An underwater robot carries six thrusters on hollow plastic arms. This part joins each arm to the pressure hull and brings its leads in dry. Datum: the hull's outer seat, z outward. The hull has a 16.5 mm port through a 5.8 mm wall. Inside, an M16 × 1 nut, 5 mm high, holds the part. The arm's socket is 22.4 mm wide at z 5.5 and 22.1 mm at z 17, and is glued on. Toward the hull, two of the six sockets widen only to 22.5 mm at the seat; the other four flare to 34 mm there. An M3 countersunk screw also enters through the arm at z 11, square to the axis. Up to three 18-gauge and two 26-gauge leads pass through and are potted in epoxy, which must withstand 1.51 MPa from outside. An O-ring 14 × 1.5 is available. Thrust is 26 N up to 84 mm out from the seat, and knocks are harder. Salt water; 7,200 a year.

At 7,200 a year, a part turned from 6061 bar in two chuckings is quick to make, and hard anodising keeps the sea off it.

The 21.9 mm spigot reaches 17 mm into the arm and leaves 0.1 to 0.3 mm for glue, in the four flared sockets only beyond z 5.5. The thrust bends it with only 26 × 0.084 = 2.2 N m; its size is for knocks. The M3 thread at z 11 goes through a wall of almost 4 mm and backs up the glue.

Potting could be pushed inward by the sea. The well is therefore 14 mm wide and the bore behind it 6 mm, so the epoxy rests on a shoulder at z 3. The load is 154 mm² × 1.51 MPa = 232 N, about 2 MPa on that shoulder.

The neck is 16.45 mm in the port. Its 14.2 mm groove leaves 1.15 mm for the 1.5 mm cord, a squeeze of 23%. Behind a relief comes the M16 × 1 thread.

The part in CadQuery (millimetres):

```python
"""Cable entry."""

import cadquery as cq

ENTRY_PORT_D = 16.5
SPIGOT_D, ENTRY_SCREW_Z, ENTRY_END, ENTRY_BORE_D = 21.9, 11, -12, 6
SPIGOT_TOP = 17
WELL_D = 14
WELL_FLOOR = 3
ENTRY_THREAD = 16
ENTRY_NECK = ENTRY_PORT_D - 0.05
ENTRY_SCREW_D = 3

# Half sections about the z axis, from (radius, z)
ENTRY_OUT = [
    (0, ENTRY_END),
    (ENTRY_THREAD / 2 - 0.6, ENTRY_END),
    (ENTRY_THREAD / 2, ENTRY_END + 0.6),
    (ENTRY_THREAD / 2, -7),
    (14.7 / 2, -7),
    (14.7 / 2, -5.2),
    (ENTRY_NECK / 2 - 0.4, -5.2),
    (ENTRY_NECK / 2, -5.2 + 0.4),
    (ENTRY_NECK / 2, -3.7),
    (14.2 / 2, -3.7),
    (14.2 / 2, -1.7),
    (ENTRY_NECK / 2, -1.7),
    (ENTRY_NECK / 2, 0),
    (SPIGOT_D / 2 - 0.3, 0),
    (SPIGOT_D / 2, 0.3),
    (SPIGOT_D / 2, SPIGOT_TOP - 1),
    (SPIGOT_D / 2 - 1, SPIGOT_TOP),
    (0, SPIGOT_TOP),
]
ENTRY_BORE = [
    (0, ENTRY_END),
    (ENTRY_BORE_D / 2 + 0.5, ENTRY_END),
    (ENTRY_BORE_D / 2, ENTRY_END + 0.5),
    (ENTRY_BORE_D / 2, WELL_FLOOR - 1),
    (ENTRY_BORE_D / 2 + 1, WELL_FLOOR),
    (WELL_D / 2, WELL_FLOOR),
    (WELL_D / 2, SPIGOT_TOP - 0.5),
    (WELL_D / 2 + 0.5, SPIGOT_TOP),
    (0, SPIGOT_TOP),
]

body = cq.Workplane("XZ").polyline(ENTRY_OUT).close().revolve(360, (0, 0, 0), (0, 1, 0))
bore = cq.Workplane("XZ").polyline(ENTRY_BORE).close().revolve(360, (0, 0, 0), (0, 1, 0))

# M3 screw hole through the +x wall into the well
screw = (
    cq.Workplane("YZ", origin=(0, 0, ENTRY_SCREW_Z))
    .circle(ENTRY_SCREW_D / 2)
    .extrude(SPIGOT_D / 2 + 0.5)
)

result = body.cut(bore).cut(screw)
```
